The swing motor of a blasting robot sits under a thin sheet cover. This part reaches forward from the motor's bracket and carries that cover and a small junction box.

Measure forward from the bracket's front face, sideways from the cover's centre line, and down from the cover's underside.
- Bracket: two M6 threads in its front face, 41 and 15 mm to the left, 94 mm down.
- Cover, 0.4 kg: four M4 screws from above, 94 and 252 mm forward, 36 mm to each side. It ends 274 mm forward and is 157 mm wide inside.
- Junction box, 0.2 kg, hung below by M4 screws 182 and 226 mm forward, 41 mm to the left.
- The motor's top lies 15 mm down. With its gearing it takes up the room from 1 to 63 mm to the right, and it ends 249 mm forward.
- It must stand a 50 N push on the cover's front edge.

Grit and spray; 60 a year.

Only 15 mm separates cover and motor, which rules out a deep section. A laser-cut strip of 4 mm 5052-H32, bent once, fits with 11 mm to spare, and this alloy bends without cracking at the 5 mm inside radius.

The leg is 44 mm wide and hangs down the bracket's face to its two screws. The weak place is the leg at its two screw holes: 50 N × 274 mm = 13.7 N·m on 30.8 × 4² / 6 = 82 mm³ gives 167 MPa, where the sheet yields at about 190. But the leg is springy: over its 90 mm it tilts by 13.7 N·m × 90 mm / (70 GPa × 235 mm⁴) = 0.075, which alone moves the rail by 19 mm at the motor's front end. A push down of 50 N therefore uses up the 11 mm and brings the rail to rest on the motor, which bears the remainder; only a push up puts the full 167 MPa on the leg.

From the leg the top widens to 100 mm, so that it reaches all four cover screws. Their M4 threads are cut in the 4 mm sheet. The junction box's screws are countersunk, since the cover lies flat on top of them. A 140 × 64 mm window takes out the middle and leaves strips of 21 and 15 mm beside it, the wider one on the box's side.

The model, in OpenSCAD:

```openscad
// Cover rail, in the robot's coordinates: X points to the rear, Y to the right, Z up.
//
// The bracket's front face is at X = 36, the cover's centre line at Y = -12 and the cover's underside at Z = 394.8.

$fn = 96;
eps = 0.01;

CLEAR_4 = 4.5;
CLEAR_6 = 6.6;
SHEET_T = 1.2;
BAR_X = 209;
POST_L = 66;
SWING_Z = 349.5;
REDUCER_H = 85;
ANGLE_L = 140;
ANGLE_T = 12;
HOOD_FRONT = -238;
HOOD_Y = -12;
HOOD_TOP = 396;
HOOD_SCREWS = [for (x = [-216, -58], y = [-36, 36]) [x, HOOD_Y + y]];
RAIL_T = 4;
RAIL_HALF = 50;
RAIL_LEG = 44;
RAIL_SCREWS = [-53, -27];  // its leg is screwed to the bracket's front edge
JUNCTION_AT = [-168, -53];
JUNCTION_PITCH = 44;
SIDES = [-1, 1];

// the bracket's outer corner
ANGLE_X = BAR_X - POST_L / 2;
ANGLE_Z = SWING_Z - REDUCER_H / 2 - ANGLE_T;
RAIL_TOP = HOOD_TOP - SHEET_T;
JUNCTION_SCREWS = [for (s = SIDES) JUNCTION_AT + [s * JUNCTION_PITCH / 2, 0]];

face = ANGLE_X - ANGLE_L;
near = HOOD_Y - RAIL_HALF;
far = near + 2 * RAIL_HALF;

function arc(centre, r, from, to, steps = 24) =
    [for (i = [0 : steps]) let (a = from + (to - from) * i / steps) centre + r * [cos(a), sin(a)]];

// The bent strip's section, its top at 0.
module bent_section() {
    inner = RAIL_T + 1;
    outer = inner + RAIL_T;
    centre = [face - outer, -outer];
    bottom = ANGLE_Z - 2 - RAIL_TOP;
    polygon(concat(
        [[face - 30, 0]],
        arc(centre, outer, 90, 0),
        [[face, bottom], [face - RAIL_T, bottom]],
        arc(centre, inner, 0, 90),
        [[face - 30, -RAIL_T]]
    ));
}

module plate_outline() {
    front = HOOD_FRONT + 10;
    rear = face - 28;
    corner_x = -35;
    slant = atan2(far - near - RAIL_LEG, rear - corner_x);
    hull() {
        translate([rear - 1, near]) square([1, RAIL_LEG]);
        translate([corner_x - 10 * tan(slant / 2), far - 10]) circle(10);
        for (y = [near + 6, far - 6])
            translate([front + 6, y]) circle(6);
    }
}

// Cuts a hole down from the origin.
module drilled(d, depth) {
    translate([0, 0, -depth - eps]) cylinder(d = d, h = depth + 2 * eps);
}

module countersunk(d, clear, depth) {
    sink = (2.24 * d - clear) / 2;
    drilled(clear, depth);
    translate([0, 0, -sink])
        cylinder(r1 = clear / 2, r2 = 2.24 * d / 2 + eps, h = sink + eps);
}

difference() {
    translate([0, 0, RAIL_TOP]) {
        translate([0, near + RAIL_LEG, 0]) rotate([90, 0, 0])
            linear_extrude(RAIL_LEG) bent_section();
        translate([0, 0, -RAIL_T])
            linear_extrude(RAIL_T) plate_outline();
    }

    translate([-137, HOOD_Y + 3, RAIL_TOP - RAIL_T - eps])
        linear_extrude(RAIL_T + 2 * eps)
            offset(r = 10) square([140 - 20, 64 - 20], center = true);

    for (y = RAIL_SCREWS)
        translate([face, y, ANGLE_Z + ANGLE_T / 2]) rotate([0, 90, 0])
            drilled(CLEAR_6, RAIL_T);

    for (p = HOOD_SCREWS)
        translate([p[0], p[1], RAIL_TOP]) drilled(4, RAIL_T);

    for (p = JUNCTION_SCREWS)
        translate([p[0], p[1], RAIL_TOP]) countersunk(4, CLEAR_4, RAIL_T);
}
```
